A vertical slide has a belt and springs inside that must be covered while its saddle reaches out round both sides. Datum: middle of the slide, level with the top of its end plates; x along travel, z outward.

- End plates: x ±175 to ±185, 80 mm wide, M3 threads at (±180, ±20).
- The saddle passes beneath at z -6.5 and rises outside at y ±41.
- The tool head's plate travels over the cover at z 4.5.
- A hand leaning on the middle with 30 N must not push it onto the saddle.
- It faces the operator, indoors.
- 200 a year.

The saddle sweeps 190 mm of the length, and beyond that the slide has no seat for a cover but its two end plates. So it is a beam 370 mm long with at most 11 mm of height to live in.

A flat 2.5 mm strip would bend 4.1 mm under the hand's 30 N. That still clears the saddle, 6.5 mm below it, but it is limp for a cover that hands lean on, and it leaves the sides more open. Lips along both edges, reaching down to z -4.5, raise its second moment of area from 104 to about 390 mm⁴. A push of 30 N then bends it 30 × 360³ / (48 × 69,000 × 390) = 1.1 mm, and the lips have 2 mm above the saddle. The outer face stands at z 2.5, 2 mm under the head's plate, and the sides at y ±40 leave 1 mm to the saddle.

The same section runs from end to end, which suits a 6063 extrusion sawn to length. At the ends the lips are milled away, to 0.5 mm short of the end plates, so the strip lies flat on them. Four 3.4 mm holes take M3 button-head screws, ISO 7380. Their heads stand 1.65 mm high, and at the bottom of its travel the head's plate passes over the lower two with 0.35 mm to spare; a 3 mm cap head would catch it. Five shallow grooves run along the face.

The part in FreeCAD (millimetres):

```python
"""Z cover. Here z counts from the back of the slide's base; the brief's datum lies at z 67.5."""

import FreeCAD as App
import Part
from FreeCAD import Vector

BOTH = (-1, 1)
CLEARANCE = {3: 3.4, 4: 4.5, 5: 5.5, 6: 6.6, 8: 9}
COVER_T, COVER_LIP, LIP_GAP, END_T = 2.5, 7, 0.5, 10

# The cross-section of the module, and its length
width, height = 80, 70
cover_screw = 20
grooves = tuple(range(-8, 9, 4))
length = 350


def cover_section(x):
    """The cover's sharp-cornered profile, across the module at x."""
    half, top = width / 2, height
    side = [(half - COVER_T, top - COVER_T), (half - COVER_T, top - COVER_LIP), (half, top - COVER_LIP), (half, top)]
    ribs = [corner for y in grooves[::-1] for corner in ((y + 0.8, top), (y, top - 0.5), (y - 0.8, top))]
    corners = side + ribs + [(-y, z) for y, z in side[::-1]]
    points = [Vector(x, y, z) for y, z in corners]
    return Part.Face(Part.makePolygon(points + points[:1]))


def edges_along_x(shape, places):
    """The lengthwise edges at the places (distance from the middle, z)."""
    return [
        e for e in shape.Edges
        if e.BoundBox.XLength > length
        and any(abs(abs(e.CenterOfMass.y) - y) < 0.01 and abs(e.CenterOfMass.z - z) < 0.01 for y, z in places)
    ]


half = length / 2 + END_T
cover = cover_section(-half).extrude(Vector(2 * half, 0, 0))

lip_z = height - COVER_LIP
cover = cover.makeFillet(0.5, edges_along_x(cover, [(width / 2 - COVER_T, lip_z), (width / 2, lip_z)]))
cover = cover.makeFillet(1.5, edges_along_x(cover, [(width / 2, height)]))

cuts = []
lip_cut = END_T + LIP_GAP
for x in (-half, half - lip_cut):  # the lips stop short of the end plates
    cuts.append(Part.makeBox(lip_cut, 2 * width, height - COVER_T, Vector(x, -width, 0)))

cover_screws = [(sx * (length + END_T) / 2, sy * cover_screw) for sx in BOTH for sy in BOTH]
for x, y in cover_screws:
    cuts.append(Part.makeCylinder(CLEARANCE[3] / 2, COVER_T + 2, Vector(x, y, height - COVER_T - 1)))

for tool in cuts:
    cover = cover.cut(tool)

result = cover.removeSplitter()
Part.show(result)
```
